We need a lid for a drone's hub that keeps rain off battery and electronics. A satellite receiver sits under it.

Datum: the hub's centre, on top of the squeezed gasket that the lid rests on.

- Twelve threaded inserts, 4 mm outside, stand up through the gasket, to 0.8 mm above the datum, at (0, ±189), (±93, ±161), (±144, ±97) and (±124, 0). M3 screws with 6.9 mm flanges go in from above.
- The hub is hollowed at left and right, to 136 mm from the centre.
- The battery, 88 × 138 mm, is centred at (5.5, 16). It reaches 38 mm up, and its straps 40.5 mm.
- Propeller tips pass 200 mm from the centre, the lowest about 8 mm above the datum.
- Total height may not exceed 100 mm.

The rotors' wash reaches about 15 m/s. Temperature varies by 40 K and more, with strong sun. It is taken off for service, and every gram counts. 100 a year; keep tooling cheap.

A metal or carbon lid would blind the receiver, and an injection mould costs too much for 100 a year. So I vacuum-form white polycarbonate over a simple tool and trim it on the router.

The skin is only 0.8 mm thick and gets its stiffness from its shape: a flat dome of 500 mm radius with a 64 mm shoulder, 53 mm high. Over the battery's corners it leaves about 4 mm. Rain runs off on all sides.

The lip ends 196 mm from the centre, 4 mm inside the propeller tips. At the sides it draws in to 131 mm, over the hollow hub.

Each screw stands in a round notch that widens outward, so water drains and a driver reaches it. The notches have 8° of draft to leave the tool. The holes are 5.2 mm round 4 mm inserts. With 40 K the sheet grows by 189 × 0.000065 × 40 = 0.5 mm at the furthest screws, and the 0.6 mm of play takes that.

The part in CadQuery (millimetres):

```python
"""Cover."""

import math
import cadquery as cq

WAIST_X, WAIST_R = 136, 220
RIM_SCREWS = [(0, 189), (93, 161), (144, 97), (124, 0)]
COVER_R, COVER_H, COVER_T = 193, 53, 0.8  # cover and gasket shed rain; no cooling air enters the hub
CROWN_R, SHOULDER_R = 500, 64
COVER_WAIST, COVER_SLOPE, COVER_BLEND = 128, 41, 20
COVER_LIP, NOTCH_R, NOTCH_DRAFT, NOTCH_FLARE = 3, 6, 8, 20
COVER_HOLE = 5.2


def polar(radius, angle):
    return radius * math.cos(math.radians(angle)), radius * math.sin(math.radians(angle))


def fourfold(points):
    """Points of one quarter, mirrored about both axes."""
    return list(dict.fromkeys((sx * x, sy * y) for sx, sy in ((1, 1), (-1, 1), (-1, -1), (1, -1)) for x, y in points))


def posts(d, z, at=((0, 0),)):
    """Cylinders between two heights."""
    return cq.Workplane("XY", origin=(0, 0, min(z))).pushPoints(at).circle(d / 2).extrude(abs(z[1] - z[0]))


WAIST_CENTRES = [(WAIST_X + WAIST_R, 0), (-WAIST_X - WAIST_R, 0)]


def cover_plate():
    waists = posts(2 * (WAIST_X + WAIST_R - COVER_WAIST - COVER_LIP), (0, COVER_T), WAIST_CENTRES)
    return (
        posts(2 * (COVER_R + COVER_LIP), (0, COVER_T))
        .cut(waists)
        .edges("|Z")
        .filter(lambda edge: abs(edge.Center().y) > 50)
        .fillet(22)
    )


def notch_plan(plane, radius):
    """A round notch about a screw, which widens toward the rim."""
    near = polar(radius, 90 + NOTCH_FLARE)
    side = polar(16, NOTCH_FLARE)
    far = (near[0] + side[0], near[1] + side[1])
    return (
        plane.moveTo(*near)
        .threePointArc((-radius, 0), (near[0], -near[1]))
        .lineTo(far[0], -far[1])
        .lineTo(*far)
        .close()
    )


def dome(inset=0.0):
    """The cover's skin, or the skin so far inside it: a crown and a shoulder, two sloping waists and twelve notches."""
    below, span = COVER_H - CROWN_R, math.hypot(COVER_R, CROWN_R - COVER_H)
    turn = math.atan2(COVER_R, -below) - math.acos(((CROWN_R - SHOULDER_R) ** 2 + span**2 - SHOULDER_R**2) / (2 * (CROWN_R - SHOULDER_R) * span))
    on_ray = lambda r: (r * math.sin(turn), below + r * math.cos(turn))
    centre, knee = on_ray(CROWN_R - SHOULDER_R), on_ray(CROWN_R - inset)
    foot = (centre[0] + math.sqrt((SHOULDER_R - inset) ** 2 - centre[1] ** 2), 0)
    waist = WAIST_X + WAIST_R - COVER_WAIST + inset / math.sin(math.radians(COVER_SLOPE))
    skin = (
        cq.Workplane("YZ")
        .moveTo(0, COVER_H - inset)
        .radiusArc(knee, CROWN_R - inset)
        .radiusArc(foot, SHOULDER_R - inset)
        .lineTo(0, 0)
        .close()
        .revolve(360, (0, 0, 0), (0, 1, 0))
    )
    cone = cq.Workplane(obj=cq.Solid.makeCone(waist, waist + COVER_H / math.tan(math.radians(COVER_SLOPE)), COVER_H))
    for (x, y), seam in zip(WAIST_CENTRES, (0, 180)):
        skin = skin.cut(cone.rotate((0, 0, 0), (0, 0, 1), seam).translate((x, y, 0)))
    skin = skin.faces("%CONE").edges().filter(lambda edge: edge.Center().z > 1).fillet(COVER_BLEND - inset)

    foot_plan = notch_plan(cq.Workplane("XY"), NOTCH_R + inset)
    top_radius = NOTCH_R + inset + COVER_H * math.tan(math.radians(NOTCH_DRAFT))
    notch = notch_plan(foot_plan.workplane(offset=COVER_H), top_radius).loft(ruled=True)
    for x, y in fourfold(RIM_SCREWS):
        outward = math.degrees(math.atan2(-y, math.copysign(WAIST_X + WAIST_R, x) - x) if abs(x) > 100 else math.atan2(y, x))
        skin = skin.cut(notch.rotate((0, 0, 0), (0, 0, 1), outward).translate((x, y, 0)))
    return skin


cover = (
    dome()
    .union(cover_plate())
    .cut(dome(COVER_T))
    .cut(posts(COVER_HOLE, (0, COVER_T), fourfold(RIM_SCREWS)))
)

result = cover
```
